Lower half of a toy robot's left forearm and closed fist; the upper half meets it at z = 0. The origin is on the elbow axis, which runs along z; x points to the fist. In mm:

- The upper half brings 4.6 mm bosses at (-8.6, 0), (17, ±15.2) and (85.5, 0). The seam must line up, though the two halves shrink differently by up to 0.18.
- Elbow drum: radius 17, down to z = -19.7, with a 27.4 bore at this end. Its hollow neck, 24.5 wide inside, leaves at 52° from straight back, toward -y. The elbow must stay at that angle under about 0.1 N m.
- Lamp board: a disc 41 across and 1.2 thick at x = 38.2, with slots at y = ±9.
- A lamp window on each side, at x = 52, 7.5 long and 20 high, half in this part, fitted from inside. At each end it has a wing behind the wall, 1.8 long, 8 high and 1 thick.
- A 5 mm hose enters at x = 33 from +y. Its clamp ring, 7 x 2.5, must not pull out.
- No screw heads may show from above.
- Quantity: 100,000 a year.

The part is a 1.7 mm ABS shell, moulded with its parting at z = 0 and stepped down above the fork that reaches under the elbow drum. At the wrist, where the forearm's end turns in to the fist, the hollow's corner is set back 1.2 mm along the hollow's side, from x = 60 to x = 58.8. At x = 60 it would thin the wall to 0.8 mm. Set back, it keeps 1.7 and leaves the wall over the windows' wings, which end at x = 57.6, as it is.

A ring on the fork enters the drum's bore. Two corners outside the ring stand in the neck's mouth and lock the elbow at 52° without a screw of their own. They measure 24.2 across in a mouth of 24.5 and end 9 from the elbow axis, and the ring is 27.1 outside in the bore of 27.4. That leaves the elbow 1 to 2° either way before a corner bears. With corners 22.8 across and a ring of 26.5, this half would let it turn nearly 6°. The screw boss inside the ring is wide enough to stay joined to it.

The screws come from below, in deep wells. Three of the well bosses end in cups for the upper half's bosses. The cup at (17, -15.2) fits closely. The one at the fist, 70 mm away, is slotted toward it, and the third has 0.2 mm of play a side. Uneven shrinkage then does not stop the halves closing.

Slotted ribs hold the lamp board, and others hold the windows' wings behind the wall with about 0.1 mm of play, so neither needs glue. Behind the hose's entry a rib traps the clamp ring in a round boss. A pull on the hose therefore ends at the shell and does not reach the wires.

CAD program (build123d, mm):

```python
"""Fist bottom.

The program is shared with the fist's upper half and with the right forearm, a dart launcher with a gearbox.
Here side is LEFT and way is -1; what stands under side == RIGHT or way > 0 makes those other parts and does not run.
"""

import math
from build123d import *

PLAN, SIDE, FRONT = Plane.XY, Plane.YZ, Plane.XZ  # sketch planes; w runs along +z, +x and -y
LEFT, RIGHT = 1, -1
CUT = Mode.SUBTRACT
KEEP = Mode.INTERSECT
WALL, DRAFT, RIB_DRAFT, RING_DRAFT, RIB, PLAY = 1.7, 1, 0.6, 1.3, 1.2, 0.15
PILOT = 1.9
PILOT_L = 18
PASS = 2.6
BOSS = 4.6
WELL = 4.9
WELL_BOSS = 7.2
SEAT = 2
CUP_H = 1.6
CUP_FIT, CUP_PLAY, CUP_LEAD_IN = 0.04, 0.2, 0.3  # a side: where a cup locates its boss, and where it leaves room for unlike shrinkage
MODULE = 0.5
PINION_Z = 10
WHEEL_Z = 33
CENTRES = MODULE * (PINION_Z + WHEEL_Z) / 2
MOTOR_AT = (0, 9.5)
PIN_A_ANGLE = math.degrees(math.asin(MOTOR_AT[1] / 2 / CENTRES))
PIN_B_ANGLE = PIN_A_ANGLE - 60
PIN_A, PIN_B = [(CENTRES * math.cos(math.radians(a)), CENTRES * math.sin(math.radians(a))) for a in (PIN_A_ANGLE, PIN_B_ANGLE)]
CASE_H = 12.5
COVER_T = 1.6
GEARBOX_L = CASE_H + COVER_T
CASE_SCREWS = [(-7.7, 13), (19.6, -1)]
CASE_DISCS = [(0, 0, 10.5), (*PIN_B, 10.5), (*CASE_SCREWS[1], 3), (*PIN_A, 10.5), (*MOTOR_AT, 11.5)]
BOARD_T = 1.2
FERRULE_L = 2.5
ELBOW_BEND = {LEFT: 52, RIGHT: 40}
BLOCK_BORE = 13.4
FORK, FORK_Z, HOSE_X, HOSE_BOSS, HOSE_D = [(0, 0, 17.5), (17, 0, 9)], (20, 25.2), 33, (19, 15, 31), 5
FOREARM_SCREWS = [(-8.6, 0), (17, -15.2), (17, 15.2)]
LAMP_X = 38.2
LAMP_RIB_Y = 9
LAMP_SLOT = 16.8
LAUNCHER_PROFILE = [(14, 23.6), (22, 25.6), (34, 26.4), (47, 26), (59, 24.4)]  # (x, radius)
FIST_PROFILE = [(13, 21.4), (22, 23.2), (34, 23.2), (48, 22.6), (60, 20.4)]
WINDOW = {RIGHT: (51.5, 11, 11), LEFT: (52, 7.5, 20)}  # middle, length, width
WINDOW_TURNS, PANE_PLAY, PANE_FRAME = {RIGHT: (90, -90), LEFT: (90, -90, 0)}, 0.12, (2.2, 0.7)
WING_L, WING_W, WING_T = 1.8, 8, 1.05
COLLAR_X, COLLAR_R, NOSE_R, MUZZLE_X, FACE_R = (62.5, 73), 20, 16.8, 83, 13.7
CLAW = [(57.4, 21.4, 0), (58, 25.2, 0), (65, 25.4, 0), (73, 22.8, 0), (73, 20.3, 0), (62, 20.3, 0)]
CLAW_SIDE = [(56, 0, 0), (56, 4.6, 0), (67, 10, 0.8), (74, 8, 0), (74, 0, 0)]
FIST_RIM = [(55, 0), (57, 12.5), (65, 17.6), (78, 17.8), (88.5, 16), (92, 9), (92.5, 0)]
FIST_CAP = [(64, 0), (65, 5), (68, 8.5), (76, 9.5), (83, 9), (85.5, 5), (86, 0)]
FIST_Z, THUMB_AT, THUMB_D, FIST_SCREW = 19.5, (74, -2), 14, (85.5, 0)
LAUNCHER_MOTOR_FACE = 21
LATCH_Z = 53.5
LATCH_T = 2.4
LATCH_TRAVEL = 1.9
LATCH_TIP = 21.1


def sin(degrees):
    return math.sin(math.radians(degrees))


def cos(degrees):
    return math.cos(math.radians(degrees))


def tan(degrees):
    return math.tan(math.radians(degrees))


def polar(radius, degrees):
    return radius * cos(degrees), radius * sin(degrees)


def oblong(u0, u1, v0, v1, radius=0):
    return [(u0, v0, radius), (u1, v0, radius), (u1, v1, radius), (u0, v1, radius)]


def turning(points):
    """1 if the points run anticlockwise, else -1."""
    return math.copysign(1, sum(p[0] * q[1] - p[1] * q[0] for p, q in zip(points, points[1:] + points[:1])))


def outline(corners, inset=0):
    """A closed wire round corners (u, v, radius), drawn in by inset."""
    corners, ends = corners[:: int(turning(corners))], []
    for before, (u, v, radius), after in zip(corners[-1:] + corners, corners, corners[1:] + corners[:1]):
        a, b = Vector(u - before[0], v - before[1]).normalized(), Vector(after[0] - u, after[1] - v).normalized()
        bend = math.atan2(a.cross(b).Z, a.dot(b))
        corner = Vector(u, v) + Vector(-a.Y - b.Y, a.X + b.X) * (inset / (1 + a.dot(b)))
        reach = max(radius - inset * math.copysign(1, bend), 0.1) * math.tan(abs(bend) / 2) if radius else 0
        ends.append((corner - a * reach, a, corner + b * reach))
    edges = []
    for (start, way, end), following in zip(ends, ends[1:] + ends[:1]):
        if (end - start).length > 1e-6:
            edges.append(Edge.make_tangent_arc(start, way, end))
        edges.append(Edge.make_line(end, following[0]))
    return Wire(edges)


def hull(discs):
    """The corners of a belt laid round discs (u, v, radius)."""
    touched = [max(discs, key=lambda d: d[0] * cos(a + 0.3) + d[1] * sin(a + 0.3) + d[2]) for a in range(360)]
    ring = [d for d, before in zip(touched, touched[-1:] + touched) if d != before]
    normals = [math.degrees(math.atan2(q[1] - p[1], q[0] - p[0]) - math.acos((p[2] - q[2]) / math.dist(p[:2], q[:2]))) for p, q in zip(ring, ring[1:] + ring[:1])]
    corners = []
    for (u, v, radius), first, last in zip(ring, normals[-1:] + normals, normals):
        wrap = (last - first) % 360
        parts = 1 if wrap < 150 else 2
        for k in range(parts):
            du, dv = polar(radius / cos(wrap / parts / 2), first + wrap * (k + 0.5) / parts)
            corners.append((u + du, v + dv, radius - 0.05 * (parts - 1)))
    return corners


def stack(corners, levels, on=PLAN):
    """An outline carried through levels (w, inset): a drafted body with its steps and bevels."""
    return Solid.make_loft([on * outline(corners, inset).translate((0, 0, w)) for w, inset in levels], ruled=True)


def prism(corners, w0, w1, on=PLAN, inset=0, draft=DRAFT):
    """An extrusion that narrows from w0 to w1."""
    return stack(corners, [(w0, inset), (w1, inset + abs(w1 - w0) * tan(draft))], on)


def rib(u0, u1, v0, v1, tip, root, on=PLAN):
    return prism(oblong(u0, u1, v0, v1), tip, root, on, draft=-RIB_DRAFT)


def peg(at, w0, w1, d, on=PLAN, draft=RIB_DRAFT):
    """A round pin or hole, d across at w0, that narrows toward w1."""
    base, length = Plane(on.from_local_coords((*at, w0)), z_dir=on.z_dir * math.copysign(1, w1 - w0)), abs(w1 - w0)
    return Solid.make_cone(d / 2, d / 2 - length * tan(draft), length, base) if draft else Solid.make_cylinder(d / 2, length, base)


def post(at, tip, root, d, on=PLAN):
    return peg(at, tip, root, d, on, -RIB_DRAFT)


def bore(at, w0, w1, d, on=PLAN):
    return peg(at, w0, w1, d, on, 0)


def pilot(at, w0, w1, on=PLAN):
    """The hole in which a screw cuts its thread, from its mouth at w0."""
    return peg(at, w0, w0 + max(-PILOT_L, min(w1 - w0, PILOT_L)), PILOT, on)


def turned(profile, on=PLAN, at=(0, 0)):
    """A body of revolution about w, from points (radius, w)."""
    section = Face(Wire.make_polygon([(r, 0, w) for r, w in profile]))
    return on * Solid.revolve(section, 360, Axis.Z).translate((*at, 0))


def drawn_in(points, inset):
    """The points of a closed curve, moved inward."""
    way = turning(points)
    along = [Vector(q[0] - p[0], q[1] - p[1]).normalized() for p, q in zip(points[-1:] + points, points[1:] + points[:1])]
    return [(p[0] - way * inset * t.Y, p[1] + way * inset * t.X, *p[2:]) for p, t in zip(points, along)]


def curve(points, pace):
    """A smooth closed wire through points, spaced like the points of pace."""
    steps = [math.dist(p[:2], q[:2]) ** 0.75 for p, q in zip(pace, pace[1:] + pace[:1])]
    return Wire([Edge.make_spline([Vector(*p) for p in points], periodic=True, parameters=[sum(steps[:k]) for k in range(len(steps) + 1)])])


def pillow(rim, cap, depth, fullness, on=PLAN, wall=0):
    """A sculpted half body that rises from the curve rim at w = 0 to the flat cap at w = depth."""
    edge, top, rings = drawn_in(rim, wall), drawn_in(cap, 0.15 * wall), []
    for angle in range(0, 91, 10):
        size = (cos(angle) ** fullness + sin(angle) ** fullness) ** (1 / fullness)
        rise = 0.97 * sin(angle) / size + 0.03 * angle / 90
        closed = 0.95 * (1 - cos(angle) / size) + 0.05 * rise
        w = rise * (depth - math.copysign(1, depth) * wall)
        rings.append(on * curve([(p[0] + (q[0] - p[0]) * closed, p[1] + (q[1] - p[1]) * closed, w) for p, q in zip(edge, top)], rim))
    return Solid.make_loft(rings)


def reach(body, at, way, on=PLAN):
    """How far from w = 0 a line along w leaves the body."""
    hits = body.find_intersection_points(Axis(on.from_local_coords((*at, 0)), on.z_dir * way))
    return max(way * on.to_local_coords(point).Z for point, _ in hits)


def bosses(spots, way, on=PLAN, depth=45):
    return [post(at, 0, way * depth, BOSS, on) for at in spots]


def well_bosses(spots, way, on=PLAN, depth=45):
    return [post(at, 0, way * depth, WELL_BOSS, on) for at in spots]


def wells(spots, way, on=PLAN, depth=45):
    """Counterbores from outside that seat the screw's head just short of the parting plane."""
    mouth = WELL / 2 + (depth - SEAT) * tan(RIB_DRAFT)
    return [turned([(0, -way), (PASS / 2, -way), (PASS / 2, way * SEAT), (WELL / 2, way * SEAT), (mouth, way * depth), (0, way * depth)], on, at) for at in spots]


def cups(spots, way, on=PLAN):
    """Collars on the well bosses take the tips of the other half's bosses, so that the halves sit true before a screw goes in.

    The first cup locates the halves, the farthest is slotted toward it and clocks them, and the others have play all round.
    """
    first, tip, found = spots[0], -way * CUP_H, []
    farthest = max(spots, key=lambda at: math.dist(at, first))
    for at in spots:
        r = BOSS / 2 + (CUP_FIT if at in (first, farthest) else CUP_PLAY)
        flare = [(0, 0), (0.02, 0.7 * tip), (CUP_LEAD_IN, tip)]
        with BuildPart() as cup:
            add(turned([(0, 0), (0, tip), (WELL_BOSS / 2 - 0.03, tip), (WELL_BOSS / 2, 0)], on, at))
            if at == farthest != first:
                du, dv, _ = (Vector(at) - Vector(first)).normalized() * (CUP_PLAY - CUP_FIT)
                add(stack(hull([(at[0] + end * du, at[1] + end * dv, r) for end in (-1, 1)]), [(w, -out) for out, w in flare], on), mode=CUT)
            else:
                add(turned([(0, 0), *[(r + out, w) for out, w in flare], (0, tip)], on, at), mode=CUT)
        found.append(cup.part)
    return found


def gearbox_nest(place, away, play=PLAY):
    """The room of a gearbox at place, and its way out of a cradle in the direction away."""
    out = (place.inverse() * Pos(place.position + Vector(away) * 40)).position
    discs = [(u, v, r + play) for u, v, r in CASE_DISCS] + [(u + out.X, v + out.Y, r + 1) for u, v, r in CASE_DISCS]
    return place * stack(hull(discs), [(-PLAY, CASE_H * tan(RIB_DRAFT)), (CASE_H, 0), (GEARBOX_L + PLAY, 0)])


HOSE_MOUTH = HOSE_BOSS[2] - WALL - 0.2 - FERRULE_L


def forearm_body(side, facing, sweep=180, wall=0):
    """The forearm turned about its axis, over sweep degrees about facing (90 is the top)."""
    belly = [(x + wall * (k == 0), r - wall) for k, (x, r) in enumerate(LAUNCHER_PROFILE if side == RIGHT else FIST_PROFILE)]
    if side == RIGHT:
        belly[-1] = (belly[-1][0] - 0.5 * wall, belly[-1][1])
        tip = [(COLLAR_X[0] - 0.3 - wall, COLLAR_R + 0.2), (COLLAR_X[0] - 0.15 - wall, 18.3 - wall), (COLLAR_X[1] - 0.3 - wall, 18.3 - wall), (COLLAR_X[1] - wall, NOSE_R - wall), (MUZZLE_X - 1.6 - 0.3 * wall, NOSE_R - wall), (MUZZLE_X - 0.2 - wall, NOSE_R - 1.4 - 0.6 * wall), (MUZZLE_X + 0.6 - wall, 0)]
    else:
        tip = [(belly[-1][0] + 3 - wall, 15 - wall), (belly[-1][0] + 4 - wall, 0)]
        belly[-1] = (belly[-1][0] - 0.7 * wall, belly[-1][1] + 0.19 * wall)  # back along the hollow's side, to keep the wall at the wrist
    rear = [(7 + wall, 0), (10.5 + wall, 17 - 0.5 * wall), belly[0]]
    section = Face(Wire([Edge.make_spline(belly), *Wire.make_polygon([belly[-1], *tip, *rear], close=False).edges()]))
    return Solid.revolve(section.rotate(Axis.X, facing - sweep / 2), sweep, Axis.X)


def fork_plate(way, wall=0):
    levels = [(FORK_Z[0] - wall, wall), (FORK_Z[1] - 2.2 - 0.6 * wall, wall + 0.1), (FORK_Z[1] - 0.6 - 0.9 * wall, wall + 0.9), (FORK_Z[1] - wall, wall + 2.4)]
    return stack(hull(FORK), [(way * z, inset) for z, inset in levels])


def fork_gap(way):
    return prism(hull(FORK), 0, way * FORK_Z[0], inset=-0.45)


def hose_hole(side):
    return peg((HOSE_X, 0), -side * 28.6, -side * 34, HOSE_D + 0.1, FRONT, -12)


def hose_boss(side, way, wall=0):
    """A low cone with a raised disc on its face."""
    base, top, out = HOSE_BOSS
    disc = [] if wall else [(top / 2 - 2, out - 0.2), (top / 2 - 2.3, out + 0.3)]
    section = Face(Wire.make_polygon([(0, 20 - wall), (base / 2 + 1 - wall, 20 - wall), (top / 2 + 0.5 - wall, out - 0.9 - wall), (top / 2 - 0.4 - wall, out - 0.3 - wall), *disc, (0, out - wall + 0.4 * (not wall))]))
    return Solid.revolve(section, 180, Axis.Y).rotate(Axis.Y, 0 if way < 0 else 180).rotate(Axis.Z, 0 if side == LEFT else 180).translate((HOSE_X, 0, 0))


def pane_outline(side):
    """A lamp window, as seen from above."""
    x, length, width = WINDOW[side]
    half = [(x - length / 2 + 0.8, width / 2, 0.8), (x + length / 2 - 0.8, width / 2 - 0.8, 0.8), (x + length / 2, 0, 0)]
    return [(x - length / 2, 0, 0), *half, *[(u, -v, r) for u, v, r in half[1::-1]]]


def pane(side, inset=0):
    return prism(pane_outline(side), 12, 30, inset=inset, draft=0)


def pane_frame(way, turn):
    """The bevelled frame round a window of the launcher."""
    width, rise = PANE_FRAME
    with BuildPart() as frame:
        add(forearm_body(RIGHT, 90 * way, wall=-rise))
        add(Rot(turn, 0, 0) * stack(pane_outline(RIGHT), [(22, -width - 1.2), (28, 1.2 - width)]), mode=KEEP)
    return frame.part


def wing_fingers(side, way):
    """Slotted ribs that hold the wings of the side windows against the wall."""
    middle, length, _ = WINDOW[side]
    behind, found = forearm_body(side, 90, wall=WALL + WING_T), []
    for x in (middle - (length + WING_L) / 2, middle + (length + WING_L) / 2):
        y = reach(behind, (x + RIB / 2, WING_W / 2), 1) - 0.08
        for out in (-1, 1):
            with BuildPart() as finger:
                add(rib(x - RIB / 2, x + RIB / 2, out * (y - 1.1), out * 30, way * 0.5, way * 30))
                add(prism(oblong(x - 2, x + 2, out * y, out * 32), way * (WING_W / 2 + 0.15), 0, draft=-DRAFT), mode=CUT)
            found.append(finger.part)
    return found


def fist_body(way, wall=0):
    whole = lambda half: [*half, *[(u, -v) for u, v in half[-2:0:-1]]]
    return pillow(whole(FIST_RIM), whole(FIST_CAP), way * FIST_Z, 2.8, wall=wall)


def thumb_hollow(wall=0):
    u, v = THUMB_AT
    discs = [(u, v, THUMB_D / 2), (u + 1, v - 6.5, 3.4)]
    return stack(hull(discs), [(FIST_Z + 2, -0.5 - wall), (FIST_Z - 2, 0.3 - wall), (FIST_Z - 6 - 0.5 * wall, 1.2 - wall), (FIST_Z - 8.5 - wall, 2.9 - 0.6 * wall)])


side = LEFT
way = -1

spots = FOREARM_SCREWS + [FIST_SCREW] * (side == LEFT)
half_body = lambda wall: [forearm_body(side, 90 * way, wall=wall), fork_plate(way, wall), hose_boss(side, way, wall), *([fist_body(way, wall)] if side == LEFT else [])]
with BuildPart() as ribs:
    for y in (-LAMP_RIB_Y, LAMP_RIB_Y):
        add(rib(LAMP_X - 2, LAMP_X + BOARD_T + 2, y - 0.6, y + 0.6, way * (LAMP_SLOT - 1.5), way * 30))
    add(prism(oblong(LAMP_X - 0.08, LAMP_X + BOARD_T + 0.08, -20, 20), 0, way * (LAMP_SLOT + 0.3), draft=0), mode=CUT)
    behind = side * (HOSE_MOUTH - 0.2 - RIB / 2)
    add(rib(HOSE_X - 10, HOSE_X + 10, behind - RIB / 2, behind + RIB / 2, 0, way * 10))  # traps the hose's ferrule in the boss
    add(bore((HOSE_X, 0), -behind - RIB, RIB - behind, HOSE_D + 0.7, FRONT), mode=CUT)
    if side == RIGHT:
        with BuildPart():
            add([rib(26, 26 + RIB, -14 if way < 0 else -6, 30, way * 3, way * 30), rib(18, 37, 14, 14 + RIB, way * 8, way * 30)])
            add(gearbox_nest(SIDE.offset(LAUNCHER_MOTOR_FACE).location, (0, 0, -way)), mode=CUT)
        if way < 0:
            add(rib(LATCH_Z + 0.3, LATCH_Z + LATCH_T - 0.3, -14, 14, LATCH_TRAVEL - 0.05 - LATCH_TIP, -30))  # the trip cam
with BuildPart() as room:
    add(half_body(WALL))
    add(fork_gap(way))
    add([*ribs.part.solids(), *wing_fingers(side, way), *(bosses if way > 0 else well_bosses)(spots, way, depth=30)], mode=CUT)
    if side == LEFT and way > 0:
        add(thumb_hollow(WALL), mode=CUT)
grown, corner_x, corner_y = (0.65, 12.1, 9) if side == LEFT and way < 0 else (0, 11.4, 9.6)  # the elbow block's bore and neck are wider at this end
with BuildPart() as key:  # enters the elbow block's drum and neck
    tongue = Rot(0, 0, 90 + side * ELBOW_BEND[side]) * prism(oblong(-corner_x, corner_x, 0, corner_y, 0.8), way * 17.6, way * (FORK_Z[1] - 1), draft=-RIB_DRAFT)
    add([peg((0, 0), way * 17.6, way * (FORK_Z[1] - 1), 2 * BLOCK_BORE - 0.35 + grown, draft=-RING_DRAFT), tongue])
    add(peg((0, 0), way * 17, way * 30, 2 * BLOCK_BORE - 2.7 + grown, draft=RING_DRAFT), mode=CUT)
with BuildPart() as half:
    add(half_body(0))
    if side == RIGHT:
        add([pane_frame(way, turn) for turn in WINDOW_TURNS[side]])
        with BuildPart():  # two claws reach over the collar
            add([prism([(u, y * v, r) for u, v, r in CLAW], 0, way * 11, draft=3) for y in (-1, 1)])
            add(prism([(u, way * v, r) for u, v, r in CLAW_SIDE], -30, 30, FRONT, draft=0), mode=KEEP)
    add(room.part, mode=CUT)
    add([key.part, post(spots[0], 0, way * (FORK_Z[1] - 1), BOSS if way > 0 else WELL_BOSS - 0.2 + grown)])  # grows with the ring, to stay joined to it
    if way < 0:
        add(cups(spots[1:], -1))
    add([pilot(at, 0, 20 if at[0] < 0 else 12.5) for at in spots] if way > 0 else wells(spots, -1), mode=CUT)
    add([Rot(turn, 0, 0) * pane(side, -PANE_PLAY) for turn in WINDOW_TURNS[side] if turn or way > 0], mode=CUT)
    add(hose_hole(side), mode=CUT)
    if side == RIGHT:
        add(bore((0, 0), MUZZLE_X - 4, MUZZLE_X + 2, 2 * FACE_R + 0.4, SIDE), mode=CUT)
    elif way > 0:
        add(thumb_hollow(), mode=CUT)

result = half.part
```
